A hatch in a landing deck has a window, through which the crew watch a winch drum. The pane needs a frame that holds it down and covers its bedding. Take the window's centre as datum.

- Pane: 310 × 202 mm, 3 mm thick, flush with the top of the 12 mm plywood hatch.
- It lies in a rebate of 312 × 204 mm.
- At least 290 × 180 mm must stay clear to look through.
- The landed aircraft's skid, a 10 mm tube, crosses the window parallel to its short side, 55 mm from the centre. Its underside is 3 mm above the wood and must not touch anything.
- Hands and sleeves pass over the frame; rain stands on it.
- 20 a year.

The skid leaves 3 mm over the wood, so the frame is flat 2 mm sheet and clears it by 1 mm. Fastener heads wouldn't pass under the skid, and that settles where they go: four 4.1 mm rivet holes at the corners, ±162 and ±108 mm from the centre, more than 100 mm from the skid's line.

The opening is 304 × 196 mm. It laps the pane by 3 mm on every side, enough to hold it down, and leaves more than the view asked for. Outside, the frame measures 344 × 236 mm. Its 20 mm band covers the joint round the pane and still gives the rivets solid wood beyond the rebate.

5052 sheet stands rain without a coat. The outline, opening and holes are laser-cut in one go, and the edges are then broken for the hands that pass over them.

CAD program (CadQuery, mm):

```python
"""Window bezel."""

import cadquery as cq

BOTH = (1, -1)


def pattern(x, y, centre=(0, 0)):
    """The four corners of a rectangle that reaches x and y to each side."""
    return [(centre[0] + i * x, centre[1] + j * y) for i in BOTH for j in BOTH]


RIVET_HOLE = 4.1
EDGE_T = 2
WINDOW = (304, 196)
BEZEL_W = 20

WINDOW_RIVETS = pattern((WINDOW[0] + BEZEL_W) / 2, (WINDOW[1] + BEZEL_W) / 2)


def window_size(more):
    return WINDOW[0] + 2 * more, WINDOW[1] + 2 * more


def make_window_bezel():
    opening = cq.Workplane("XY").rect(*WINDOW).extrude(EDGE_T).edges("|Z").fillet(6)
    return (
        cq.Workplane("XY")
        .rect(*window_size(BEZEL_W))
        .extrude(EDGE_T)
        .edges("|Z")
        .fillet(3)
        .cut(opening)
        .faces(">Z")
        .workplane(origin=(0, 0, EDGE_T))
        .pushPoints(WINDOW_RIVETS)
        .hole(RIVET_HOLE)
    )


result = make_window_bezel()
```
